A metal detector's coil hangs ahead of a small robot on a wooden boom. Design the block at the bow that holds the boom's root.

Datum: the block's centre, on the floor's top face. The boom is pine, 20 mm wide and 8 thick. Its top face passes 36.5 mm above the datum and droops 7 degrees toward the front. A loose clamp plate, 52 mm wide, is drawn down on it by three M4 x 45 screws from below, on the centreline and 18 mm to each side; the middle one passes through the boom. The side plates' inner faces are 71 mm out, with pockets 2 mm deep and M4 x 20 screws 6 and 25 mm up. The 5 mm floor is held by M4 x 20 screws 45 mm to each side, and has 8.5 mm holes that let the clamp screws' heads bear on the block.

A gearmotor's mount leaves 18 mm behind the datum, and the hull ends 17.5 mm ahead. If the tip catches, it is lifted with 16 N, 289 mm out. No metal block, please: it would upset the coil. Five a year.

The wood sets the length of the seat. Sixteen newtons at the tip make 16 x 289 = 4,600 N mm about the row of clamp screws. Over 30 mm of grip that adds 6 x 4,600 / (20 x 30²) = 1.5 MPa at one edge of the pine and takes as much off at the other. The clamp hangs on that one row, so the screws must press with 1.5 MPa beforehand, 920 N in all, or the grip gapes. The loaded edge then bears 3.1 MPa. Dry pine stands about 3 to 5 across the grain: a firm piece holds, a soft or wet one dents, and its screws then want tightening. Thirty millimetres also fits between motor and bow.

The block is PA6, sawn and milled, 146 mm long so that its ends enter the plates' pockets. Its top slopes at the boom's 7 degrees. The slot is 20.3 mm wide but only 6.5 deep, so the 8 mm boom stands 1.5 mm proud and the clamp still grips after the pine has shrunk.

Three 4.5 mm holes run straight up for the clamp screws. The ends have two M4 threads each, 14 mm deep, and the underside has two of 17 mm for the floor.

CAD program (OpenSCAD, mm):

```openscad
// Boom seat.

$fn = 96;
eps = 0.01;

// M4 screws
M = 4;
PITCH = 0.7;
CLEAR = 4.5;
DRILL_POINT = 118;

HULL_Y = 81;
PLATE = 10;
INNER_Y = HULL_Y - PLATE;
HULL_BOTTOM = 44;
FLOOR = 5;
FLOOR_SCREW_Y = 45;
FLOOR_Z = HULL_BOTTOM + FLOOR;
SEAT_WIDTH = 30;
WALL_SCREW_Z = [55, 74];
HULL_SCREW = 20;
DADO = 2;
SPAN_Y = INNER_Y + DADO;
BOOM_Z = 85.5;
BOOM_DROOP = 7;
BOOM = [308, 20, 8];
CLAMP_SCREW_Y = 18;
CLAMP_GAP = 1.5;
SIDES = [-1, 1];

END_THREAD = HULL_SCREW - PLATE + DADO + 2;
SEAT_STOCK = 40;
SEAT_SLOT = [BOOM[1] + 0.3, BOOM[2] - CLAMP_GAP];

// A blind hole is drilled three pitches past its thread.
module tapped(thread) {
    r = (M - PITCH) / 2;
    depth = thread + 3 * PITCH;
    rotate_extrude()
        polygon([
            [0, -eps], [M / 2, -eps], [M / 2, thread], [r, thread],
            [r, depth], [0, depth + r / tan(DRILL_POINT / 2)]
        ]);
}

module clearance(depth) {
    translate([0, 0, -eps])
        cylinder(d = CLEAR, h = depth + 0.5 + eps);
}

// Places children on the drooping top face of the seat.
module seat_top() {
    translate([0, 0, BOOM_Z - FLOOR_Z])
        rotate([0, BOOM_DROOP, 0])
            translate([0, 0, -CLAMP_GAP])
                children();
}

module seat_holes() {
    for (s = SIDES) {
        for (z = WALL_SCREW_Z)
            translate([0, s * SPAN_Y, z - FLOOR_Z])
                rotate([s * 90, 0, 0])
                    tapped(END_THREAD);
        translate([0, s * FLOOR_SCREW_Y, 0])
            tapped(HULL_SCREW - FLOOR + 2);
    }
    for (k = [-1, 0, 1])
        translate([0, k * CLAMP_SCREW_Y, 0])
            clearance(BOOM_Z - FLOOR_Z);
}

difference() {
    translate([-SEAT_WIDTH / 2, -SPAN_Y, 0])
        cube([SEAT_WIDTH, 2 * SPAN_Y, SEAT_STOCK]);
    seat_top() {
        translate([-SEAT_WIDTH, -SPAN_Y - 1, 0])
            cube([2 * SEAT_WIDTH, 2 * SPAN_Y + 2, SEAT_STOCK]);
        translate([-SEAT_WIDTH, -SEAT_SLOT[0] / 2, -SEAT_SLOT[1]])
            cube([2 * SEAT_WIDTH, SEAT_SLOT[0], SEAT_SLOT[1] + 1]);
    }
    seat_holes();
}
```
